- Leads a robot's cables up through its turning base joint and keeps the gear grease away from them.
- Datum: the top face of the reducer's output, and its axis. The sleeve turns with it, 170 degrees each way, at 33 rpm.
- Output: bore 30.1, four M3 threads on a 42 circle, an O-ring of 33 bore in its face. The room above is 60 across.
- Faster parts round the sleeve below have a bore of 33.
- Fixed lip seal 30 × 40 × 7, from 81 to 88 below the datum, its lip at about 84. The sleeve is pushed into it from above, unseen.
- The housing ends 93 below the datum.
- Cable bundle 19 across, which twists and must not chafe.
- Yearly need: 400.

The lip seal decides most of this part. It wants a round, fine and hard surface of 30 mm, so I turn the sleeve from C45, harden it by induction where the lip runs, to 45 HRC or more, and then grind the outside. Left soft, the steel would get a groove under the lip and let grease through to the cables. A plastic tube would wear under the lip.

The tube reaches 90 below the datum. Its last 4 mm taper to 27, a cone of about 20 degrees, which opens the lip during the blind assembly. The full diameter ends at 85.6, so the lip at 84 still runs on the cylinder.

A 24 bore leaves 2.5 round the bundle and a 3 mm wall. Both mouths are rounded, 2 at the top and 1.2 below, as the cables twist over them. The flange, 52 across and 3 thick, covers the O-ring and takes four M3 screws on the 42 circle. Blackening is enough protection beside grease.

The part in CadQuery (millimetres):

```python
"""J1 cable sleeve."""

import cadquery as cq

LEAD_IN = 0.5
CLEARANCE = {2: 2.4, 3: 3.4, 4: 4.5, 5: 5.5, 6: 6.6}
SEALS = {"J1": (30, 40, 7), "J2": (28, 40, 7), "J3": (22, 32, 7), "J6": (14, 24, 7)}  # DIN 3760: shaft, bore, width
J1_OUTPUT_Z = 236
SLEEVE_CIRCLE = (4, 42, 3)
SLEEVE_FLANGE, J1_SLEEVE_BORE, J1_SLEEVE_END = (52, 3), 24, 146
SEAL_CONE = (27, 4)  # DIN 3760 lead-in of 20 degrees on the sleeve's end: smallest diameter, length


def sleeve(outside, inside, length, cone):
    """Both its mouths are rounded for the cables; a cone leads it into a seal."""
    d, thick = SLEEVE_FLANGE
    count, circle, m = SLEEVE_CIRCLE
    tip, cone_length = cone
    profile = [
        (inside / 2, -length),
        (tip / 2, -length),
        (outside / 2, cone_length - length),
        (outside / 2, 0),
        (d / 2, 0),
        (d / 2, thick),
        (inside / 2, thick),
    ]
    inner, outer = cq.selectors.RadiusNthSelector(0), cq.selectors.RadiusNthSelector(-1)
    cone_edge = cq.selectors.NearestToPointSelector((0, 0, cone_length - length))
    return (
        cq.Workplane("XZ")
        .polyline(profile)
        .close()
        .revolve(360, (0, 0), (0, 1))
        .edges("%CIRCLE")
        .edges(cone_edge)
        .fillet(2)
        .faces("<Z")
        .edges(inner)
        .fillet(1.2)
        .faces(">Z")
        .edges(inner)
        .fillet(2)
        .faces(">Z")
        .edges(outer)
        .chamfer(LEAD_IN)
        .faces(">Z")
        .workplane(origin=(0, 0, 0))
        .polarArray(circle / 2, 0, 360, count)
        .hole(CLEARANCE[m], thick)
    )


result = sleeve(SEALS["J1"][0], J1_SLEEVE_BORE, J1_OUTPUT_Z - J1_SLEEVE_END, SEAL_CONE)
```
